Under the rear right corner of a robot's load rack and, turned half round, under the front left one, a foot must pass the load from the rack's tube to a threaded post in the robot's deck that stands a little to one side. From the post's M10 thread, the 28 mm tube stands 32.5 mm outward lengthwise and 23 mm inward crosswise, held from below by an M5 countersunk screw; the post's flat top is 30 mm square, and around it nothing may reach below that top. A folded angle is welded along the two outer edges, its inside faces 46.5 mm outward lengthwise and 39 mm outward crosswise. If the 100 kg payload rests on two feet, each takes 490 N; the rack is wiped with damp cloths, and this hand of foot is needed 2,000 times a year.

The tube misses the post by about 40 mm, so the foot works as a short, flat bracket in bending. I cut it from 5 mm stainless steel. Damp wiping and scratches round the bolt would soon spoil a coating, and bare stainless welds to the angle and only needs passivating.

The plate is 64.5 x 78 mm. Two edges are fixed by the angle, and the others leave 18 mm behind the M10 bolt and 16 mm beside the tube's centre.

The weakest section runs through the 11 mm bolt hole, with 67 mm of metal left. There 490 N x 40 mm over 67 x 5²/6 = 279 mm³ gives 70 MPa, about a third of the steel's yield.

Five millimetres also gives the M5 screw a full countersink from below. Its head must not stand out, since nothing may reach below the post's top. Corners are rounded to 4 mm, and the plate is small enough to tumble smooth.

CAD program (OpenSCAD, mm):

```openscad
// Foot plate, drawn where it lies at the robot's rear right corner.
//
// The origin is the robot's middle at floor level: X runs to the rear, Y to the right and Z up.
// The post's M10 thread is at X 305.5, Y 203, and its flat top at Z 355.

$fn = 96;

HEIGHT = 352;
POST_X = 305.5;
POST_Y = 203;
SKIN = 3;
HOOD_STOCK = 5;
RING_TOP = HEIGHT - SKIN;
POST_TOP = RING_TOP + HOOD_STOCK + 1;  // the post's flat top, 1 mm above the robot's plastic cover even where that keeps the full 5 mm of its sheet
PIPE = 28;
RACK_X = 338;
RACK_Y = 180;
OUTER_Y = 228;
FOOT_T = 5;
FOOT_X = RACK_X + PIPE / 2;
FOOT_Y = OUTER_Y + PIPE / 2;
FREE = [[3, 3.4], [4, 4.5], [5, 5.5], [6, 6.6], [8, 9], [10, 11], [12, 13.5]];  // clearance holes, ISO 273
SUNK_HEAD = 2.24;  // across, in diameters, ISO 10642
eps = 0.01;

// A block between limits, with its upright edges rounded.
module block(xs, ys, zs, r) {
    translate([xs[0], ys[0], zs[0]])
        linear_extrude(zs[1] - zs[0])
            offset(r) offset(delta = -r)
                square([xs[1] - xs[0], ys[1] - ys[0]]);
}

module hole(d, start, depth) {
    translate(start - [0, 0, eps])
        cylinder(d = d, h = depth + 2 * eps);
}

module countersink(d, start) {
    translate(start - [0, 0, eps])
        cylinder(r1 = SUNK_HEAD * d / 2 + eps, r2 = d / 2, h = (SUNK_HEAD - 1) * d / 2 + eps);
}

post = [RACK_X, RACK_Y, POST_TOP];

difference() {
    block([POST_X - 18, FOOT_X], [RACK_Y - 16, FOOT_Y], [POST_TOP, POST_TOP + FOOT_T], r = 4);
    hole(lookup(10, FREE), [POST_X, POST_Y, POST_TOP], FOOT_T);
    hole(lookup(5, FREE), post, FOOT_T);
    countersink(5, post);
}
```
